A vacuum gauge head of 107 g stands upright on this port inside a freeze dryer and must be removable for replacement. The joint is KF 16: measured down from the port's top face, a centring ring 17 mm across reaches 2.05 mm in, an O-ring of 18 mm bore and 5 mm cord is pressed on the face, and a two-part clamp with 15° flanks grips a 30 mm rim and surrounds the neck with a 22 mm opening, while a 9.5 mm steel pipe with a 7.1 mm bore and 1.2 mm wall comes up on the same axis to 16 mm below the face, its bend beginning 40 mm below. Moisture must be able to run back down the pipe, the joint holds full vacuum at room temperature with water vapour and 70% ethanol present, and the yearly need is 200.

The head is a standard item, so the upper end copies its KF 16 flange: 30 mm across, a 3 mm rim, and a 15° back for the clamp to wedge against. The recess is 17.2 mm wide and 2.5 mm deep. It centres the ring with 0.2 mm of play and leaves 0.45 mm below it, so the ring never bottoms before the O-ring is squeezed.

Under the rim the neck is 20 mm across, which clears the clamp's 22 mm opening. It then narrows to 14 mm round the pipe, where the wall is 2.2 mm. That is closer to the pipe's 1.2 mm than the full neck would be, and makes the weld easier.

The pipe enters an 8 mm deep socket of 9.6 mm bore. Above it the 7 mm bore nearly matches the pipe's, so moisture finds a straight way down. The port is 24 mm long and ends well above the bend. It is turned from 316 stainless bar, since every surface is round about one axis and the vapour is wet.

CAD program (CadQuery, mm):

```python
"""Gauge port, drawn upside down: its top face is on z = 0, and +z points down the pipe."""

import math
import cadquery as cq

OUTLET = (9.5, 1.2, 20)
PLAY = 0.1
GAUGE_BORE = 7
KF_D = 30
KF_RIM = 3
KF_RECESS = (17.2, 2.5)
KF_TUBE = 20
KF_BACK = 15
KF_L = 24
KF_SOCKET = 8


def revolved(*profile):
    """A solid of revolution from (diameter, z) points."""
    return (
        cq.Workplane("XZ")
        .polyline([(d / 2, z) for d, z in profile])
        .close()
        .revolve(360, (0, 0), (0, 1))
    )


def kf_back(d):
    return KF_RIM + (KF_D - d) / 2 * math.tan(math.radians(KF_BACK))


def kf_flange(bore):
    return [(bore, KF_RECESS[1]), KF_RECESS, (KF_RECESS[0], 0), (KF_D, 0), (KF_D, KF_RIM), (KF_TUBE, kf_back(KF_TUBE))]


def gauge_port_outline():
    return [(KF_TUBE, 14), (14, 17), (14, KF_L)]


result = revolved(
    *kf_flange(GAUGE_BORE),
    *gauge_port_outline(),
    (OUTLET[0] + PLAY, KF_L),
    (OUTLET[0] + PLAY, KF_L - KF_SOCKET),
    (GAUGE_BORE, KF_L - KF_SOCKET),
)
```
